Design the tail structure that joins three folding arms of a spraying drone to its two rails. The datum lies on the ground under the rotor centre, x left, y aft, z up. Arm faces centre on (0, 226, 513), heading aft, and (±165, 203, 457), heading 19° aft of sideways, all rising 3°; each takes four M5 on 33 × 40 mm, two 5 mm pips and a cable passage, with the pattern rolled 90° at the back and 11° at the sides, where its top leans forward. Screws and pips centre 2.5 mm off the points given, along the 33 mm side: down at the back, forward at the sides. The pips are 40 mm apart. The 40 mm rails lie above, underside z = 497, centred on x = ±140, with M5 screws at (±129, 150), (±150, 150) and (±146, 201) and a 25 mm cable port at (±137, 182), and a 5 mm hole for a locating pip at (±151, 166). A battery bay fills x = ±113, y = 84 to 180. A thin cover closes the underside at z = 424. Each rotor lifts up to 132 N, 710 mm from a side face or 463 mm from the back one. It works wet; 10,000 are needed a year.

The side arms sit below the rails and the rear arm level with them, so the part becomes a stepped box. A deck at z = 497 carries the rails, and a tower between them rises to 552 to back the rear arm's face. Two low ribs run up the outside of the wall below that face.

I die-cast it in A380, open side down. The walls lean 3°, which gives draft and sets the arm faces to their rise without milling. Most walls are 2 mm. The hinge pads are 7 mm, as a side arm brings 132 × 0.71 = 94 N m, or about 1.2 kN on each M5 thread. The deck is 3.5 mm to carry the rails, and equally thick all over, so that one rounded edge runs round its underside. Sharp inside corners may crack under the rotors' pull, and need a radius of at least 1 mm. They have 1.2 mm at the foot of the tower, under the deck and round the pads and rail bosses. The model leaves them sharp at the cover's screw posts, at the outer ribs and where the back pad meets the tower's roof; there the die's drawing asks for the same 1.2 mm. The feet of the rail pips stay sharp, as a radius there would hold the rails off the deck; the pips only locate.

The battery bay takes the middle, so two horns reach forward beside it to y = 134. They hold the front rail screws about 50 mm ahead of the rear ones. A cast pip locates each rail before the screws go in.

The model, in FreeCAD:

```python
"""Rear frame."""

import FreeCAD as App
import Part
from FreeCAD import Vector
import math

DRAFT, CAST_DRAFT, LEAST_DRAFT = 1, 1.5, 0.6
ROOT_R, ROOT_SUNK = 1.2, 0.05  # inside corners; a blended foot sinks a little into its wall, so that the two cross cleanly
PITCH = {3: 0.5, 4: 0.7, 5: 0.8, 6: 1}
SIDE_X, SIDE_Y, END_Y = 835, 434, 688
MID_Z, LOW_Z = 537, 494
REAR_ARM, SHORT_ARM, DIHEDRAL = 665, 418, 3
REAR_SWEEP = 19
PIN_LEAN = 11
# motor, heading, length, roll
REAR_LEFT = ((SIDE_X, SIDE_Y, LOW_Z), REAR_SWEEP, REAR_ARM, 180 + PIN_LEAN)
REAR = ((0, END_Y, MID_Z), 90, SHORT_ARM, -90)
REAR_RIGHT = ((-SIDE_X, SIDE_Y, LOW_Z), 180 - REAR_SWEEP, REAR_ARM, -PIN_LEAN)
FLANGE_X = -45
PIP_D, PIP_H, FLANGE_PIPS = 5, 2.4, [(2.5, z) for z in (-20, 20)]
FLANGE_BOLTS = [(y, z) for y in (-14, 19) for z in (-20, 20)]
PAD_HOLE = 24
RAIL_X = 140
RAIL_Z = 517
RAIL = 40
RAIL_BOTTOM = RAIL_Z - RAIL / 2
FRAME_WALL = 2
PAD_WALL = 7
LUG_WALL = 3.5
RAIL_HOLE_DEPTH = 15
TAIL_Z, TAIL_FRONT, TAIL_HORN, TOWER_W, TOWER_TOP = 424, 181, (116, 134), 108, 552
TAIL_RAIL_SCREWS = [(129, 150), (150, 150), (146, 201)]
TAIL_PIP = (151, 166)
TAIL_RIB_X, TAIL_RIB_TOP = 30, 482
RAIL_PORT = (137, 182)
RAIL_PORT_D = 25
TAIL_PLATE_SCREWS = [(75, 185), (140, 138), (110, 226.5)]
X = Vector(1, 0, 0)
Y = Vector(0, 1, 0)
Z = Vector(0, 0, 1)
SIDES = (1, -1)


def tan(degrees):
    return math.tan(math.radians(degrees))


def spot(place, x=0, y=0, z=0):
    return place.multVec(Vector(x, y, z))


def way(place, x=0, y=0, z=0):
    return place.Rotation.multVec(Vector(x, y, z))


def both_sides(points):
    return [*points, *((-x, y) for x, y in reversed(points))]


def root_place(arm):
    motor, heading, length, roll = arm
    turn = App.Rotation(Z, heading) * App.Rotation(Y, -DIHEDRAL)
    return App.Placement(Vector(*motor), turn) * App.Placement(Vector(-length, 0, 0), App.Rotation())


def hinge_place(arm):
    return root_place(arm) * App.Placement(Vector(0, 0, 0), App.Rotation(X, arm[3]))


def bore(at, along, d, depth, tap=0, tap_depth=0):
    """A jig-drilled hole with the drill's point; threads are plain at the major diameter."""
    point = 0.3 * d
    drill = Part.makeCylinder(d / 2, depth - point, at, along)
    parts = [Part.makeCone(d / 2, 0, point, at + along * (depth - point), along)]
    if tap:
        parts.append(Part.makeCylinder(tap / 2, tap_depth, at, along))
    return drill.multiFuse(parts).removeSplitter()


def tapped(at, along, size, length, depth=None):
    return bore(at, along, size - PITCH[size], depth or length + 3 * PITCH[size] + 0.3 * size, size, length)


def outline(points, z=0, radius=0, drawn_in=0):
    """Closed wire through counter-clockwise points; corners that were drawn in keep the centres of their rounding."""
    corners = [Vector(x, y, z) for x, y in points]
    if not radius:
        return Part.makePolygon(corners + corners[:1])
    arcs = []
    for a, b, c in zip(corners[-1:] + corners, corners, corners[1:] + corners[:1]):
        u, v = (a - b).normalize(), (c - b).normalize()
        r = radius + (drawn_in if u.cross(v).z > 0 else -drawn_in)
        half = u.getAngle(v) / 2
        reach = r / math.tan(half)
        middle = b + (u + v).normalize() * (r / math.sin(half) - r)
        arcs.append((b + u * reach, middle, b + v * reach))
    edges = []
    for arc, following in zip(arcs, arcs[1:] + arcs[:1]):
        edges.append(Part.Arc(*arc).toShape())
        edges.append(Part.LineSegment(arc[2], following[0]).toShape())
    return Part.Wire(edges)


def inset(points, by):
    """The polygon with each side moved inward; by is one size, or one for each side."""
    by = by if isinstance(by, list) else [by] * len(points)
    corners = [Vector(x, y, 0) for x, y in points]
    lines = []
    for a, b, d in zip(corners, corners[1:] + corners[:1], by):
        n = Z.cross(b - a).normalize()
        lines.append((n, n.dot(a) + d))
    return [((c * n.y - d * m.y) / m.cross(n).z, (d * m.x - c * n.x) / m.cross(n).z) for (m, c), (n, d) in zip(lines[-1:] + lines, lines)]


def posts(points, z0, z1, d, draft):
    """Round bosses or holes from each start; a positive draft narrows them."""
    length = abs(z1 - z0)
    along = Z if z1 > z0 else Z * -1
    return [Part.makeCone(d / 2, d / 2 - length * tan(draft), length, Vector(x, y, z0), along) for x, y in points]


def tapered(plan, z0, z1, radius, draft):
    by = (z1 - z0) * tan(draft)
    return Part.makeLoft([outline(plan, z0, radius), outline(inset(plan, by), z1, radius, by)], True, True)


def blended(plate, bosses, z):
    """Bosses on a plate, with fillets where they leave its face at height z."""
    box = plate.BoundBox
    part = plate.multiFuse(bosses).removeSplitter()
    feet = []
    for edge in part.Edges:
        c = edge.CenterOfMass
        if abs(c.z - z) < 1e-3 and box.XMin + 0.5 < c.x < box.XMax - 0.5 and box.YMin + 0.5 < c.y < box.YMax - 0.5:
            feet.append(edge)
    return part.makeFillet(ROOT_R, feet)


def pad_corner(arm, across_by, z):
    """Plan point of the face that a hinge base is bolted to, at height z, across_by to the arm's left."""
    place = root_place(arm)
    centre, up = spot(place, FLANGE_X, across_by), way(place, z=1)
    point = centre + up * ((z - centre.z) / up.z)
    return (point.x, point.y)


def pad_bores(arms):
    places = [hinge_place(a) for a in arms]
    return [*(bore(spot(p, FLANGE_X), way(p, -1), PAD_HOLE, PAD_WALL + 8) for p in places),
            *(bore(spot(p, FLANGE_X, y, z), way(p, -1), PIP_D, PAD_WALL + 3) for p in places for y, z in FLANGE_PIPS),
            *(tapped(spot(p, FLANGE_X, y, z), way(p, -1), 5, PAD_WALL + 2, PAD_WALL + 5) for p in places for y, z in FLANGE_BOLTS)]


def tub(plan, z0, z1, radius, start=None):
    """The plan at z0, drawn in at the angle of the hinge faces up to z1."""
    start = z0 if start is None else start
    return tapered(inset(plan, (start - z0) * tan(DIHEDRAL)), start, z1, radius, DIHEDRAL)


def hollow(plan, z0, z1, radius, start=None):
    """A tub that is rounded where its walls meet its roof."""
    core = tub(plan, z0, z1, radius, start)
    return core.makeFillet(ROOT_R, [e for e in core.Edges if abs(e.CenterOfMass.z - z1) < 1e-3])


TAIL_BACK = pad_corner(REAR, 0, TAIL_Z)[1]
TAIL_PAD_END = (TAIL_BACK - pad_corner(REAR_LEFT, 0, TAIL_Z)[1]) / math.cos(math.radians(REAR_SWEEP))
TAIL_PLAN = both_sides([(TAIL_HORN[0], TAIL_FRONT), TAIL_HORN, (164, TAIL_HORN[1]), pad_corner(REAR_LEFT, -32, TAIL_Z), pad_corner(REAR_LEFT, TAIL_PAD_END, TAIL_Z)])
TAIL_BORES = [*pad_bores([REAR, REAR_LEFT, REAR_RIGHT]),
              *(tapped(Vector(x, y, RAIL_BOTTOM), Z * -1, 5, 12, RAIL_HOLE_DEPTH) for x, y in both_sides(TAIL_RAIL_SCREWS)),
              *(tapped(Vector(x, y, TAIL_Z), Z, 3, 8) for x, y in both_sides(TAIL_PLATE_SCREWS))]


def tower_plan(walls):
    return inset(both_sides([(TOWER_W / 2 + 6, TAIL_FRONT), (TOWER_W / 2 - 8, TAIL_BACK)]), walls)


def rear_frame_casting():
    walls = [FRAME_WALL] * 3 + [PAD_WALL, FRAME_WALL, PAD_WALL] + [FRAME_WALL] * 4
    wide = 29 + 75 * tan(CAST_DRAFT)

    # pad, blended into the back wall
    foot = FRAME_WALL - ROOT_SUNK
    plate = Part.makeBox(80, 120, foot, Vector(-40, -60, 0))
    raised = Part.Face(outline([(-29, -25), (29, -25), (wide, 50), (-wide, 50)], 0, 4)).extrude(Z * PAD_WALL)
    pad = blended(plate, [raised], foot)
    pad.Placement = App.Placement(spot(root_place(REAR), FLANGE_X), App.Rotation(X, 90 + DIHEDRAL))

    # bosses for the rail screws, blended into the deck
    foot = RAIL_BOTTOM - LUG_WALL + ROOT_SUNK
    plate = Part.makeBox(2 * RAIL, 3 * RAIL, RAIL_BOTTOM - foot, Vector(RAIL_X + 12 - RAIL, TAIL_FRONT - 1.5 * RAIL, foot))
    bosses = blended(plate, posts(TAIL_RAIL_SCREWS, RAIL_BOTTOM, RAIL_BOTTOM - 9, 10.5, 3), foot)

    room = hollow(inset(TAIL_PLAN, walls), TAIL_Z, RAIL_BOTTOM - LUG_WALL, 7)
    room = room.fuse(hollow(tower_plan(FRAME_WALL + ROOT_SUNK), TAIL_Z, TOWER_TOP - FRAME_WALL, 6, RAIL_BOTTOM - 2 * LUG_WALL)).removeSplitter()
    room = room.cut(pad).cut(bosses).cut(bosses.mirror(Vector(0, 0, 0), X))
    for post in posts(both_sides(TAIL_PLATE_SCREWS), TAIL_Z, RAIL_BOTTOM, 7, -DRAFT):  # the die's drawing rounds their corners
        room = room.cut(post)
    room = room.removeSplitter()

    # the tower's foot is blended into a wide deck, and its ends are then cut flush with the box
    foot = RAIL_BOTTOM - ROOT_SUNK
    deck = Part.makeBox(160, 80, 5, Vector(-80, (TAIL_FRONT + TAIL_BACK) / 2 - 40, foot - 5))
    tower = blended(deck, [tub(tower_plan([0, -1, 0, -1]), TAIL_Z, TOWER_TOP + 1, 7, foot)], foot)
    tower = tower.common(tub(both_sides([(75, TAIL_FRONT), (75, TAIL_BACK)]), TAIL_Z, TOWER_TOP, 0, RAIL_BOTTOM))

    frame = tub(TAIL_PLAN, TAIL_Z, RAIL_BOTTOM, 6).fuse(tower).removeSplitter()
    for side in SIDES:  # ribs under the rear arm's hinge
        x, y = side * TAIL_RIB_X, TAIL_BACK - 6.1
        rib = [(x - 2.2, y - 6), (x + 2.2, y - 6), (x + 2.2, y + 6), (x - 2.2, y + 6)]
        frame = frame.fuse(tapered(rib, TAIL_Z, TAIL_RIB_TOP, 1.5, LEAST_DRAFT))
    frame = frame.multiFuse(posts(both_sides([TAIL_PIP]), RAIL_BOTTOM, RAIL_BOTTOM + PIP_H, PIP_D - 0.05, 3)).removeSplitter()
    frame = frame.cut(room)
    for face in (RAIL_BOTTOM, RAIL_BOTTOM - LUG_WALL):
        for port in posts(both_sides([RAIL_PORT]), RAIL_BOTTOM - FRAME_WALL, face, RAIL_PORT_D + 0.4, -3):
            frame = frame.cut(port)
    return frame.removeSplitter()


frame = rear_frame_casting()
for hole in TAIL_BORES:
    frame = frame.cut(hole)

result = frame.removeSplitter()
Part.show(result)
```
